- This piece ties the lower ends of six leg frames together, 210 mm below a robot's deck, and passes the weight to a stand below.
- Datum: centre of its top face. Angles run from the x axis.
- Six pillars, 24 mm in diameter with M8 threads, stand on it at radius 115 mm, at 0°, 60° and so on.
- Six ribs, 10 mm thick, stand on it at 30°, 90° and so on. Each has an M5 thread at radius 95 and a 6 mm pin hole at radius 107; the positions scatter by 0.1 mm.
- Spacers of 20 mm diameter press from below under the four pillars off the x axis, with 15 kN each.
- A battery 140 mm square, with its corners rounded to 10 mm, passes through the middle.
- Each loaded rib pulls outward with up to 5 kN, three at a time.
- Three needed a year.

The ribs try to spread, so the floor works as a ring in tension round the battery. A hexagon of 10 mm 6061 plate, 232 mm across flats, puts a corner at each pillar and a flat at each rib.

The opening is 142 mm square, 1 mm clear of the battery all round. At its corners 22 mm of plate remain to the edge.

Screws alone would let the ribs slip in their clearance holes. Each rib therefore also has a 6 mm pin, driven through the floor once the screws are tight; a coiled spring pin takes up the 0.1 mm of scatter. The pin's hole leaves 6 mm to the edge, so 5 kN shears the plate behind it with 5,000 / (2 × 6 × 10) = 42 MPa.

The outline is laser-cut, the holes are drilled in a jig, and the plate is anodised.

CAD program (OpenSCAD, mm):

```openscad
// Core floor.

$fn = 96;

LEGS = 6;
FIRST_LEG = -90;
FLOOR_T = 10;
FLOOR_FLATS = 232;
CORE_R = 115;
BATTERY_W = 140;
RIB_ON_FLOOR = 95;
FLOOR_PIN_R = 107;
FLOOR_PIN_D = 6;
CLEAR_5 = 5.5;
CLEAR_8 = 9;

module rounded(r) {
    offset(r = r) offset(delta = -r) children();
}

module hexagon(flats, corner) {
    rounded(corner) circle(r = flats / sqrt(3), $fn = 6);
}

// Children of one leg's frame, repeated round the body.
module at_legs(first = FIRST_LEG) {
    for (k = [0 : LEGS - 1])
        rotate(first + 360 / LEGS * k) children();
}

module floor_plate() {
    translate([0, 0, -FLOOR_T])
        linear_extrude(FLOOR_T)
            difference() {
                hexagon(FLOOR_FLATS, 10);
                rounded(9) square(BATTERY_W + 2, center = true);
                at_legs(first = 0) translate([CORE_R, 0]) circle(d = CLEAR_8);
                at_legs() translate([RIB_ON_FLOOR, 0]) circle(d = CLEAR_5);
                at_legs() translate([FLOOR_PIN_R, 0]) circle(d = FLOOR_PIN_D);
            }
}

floor_plate();
```
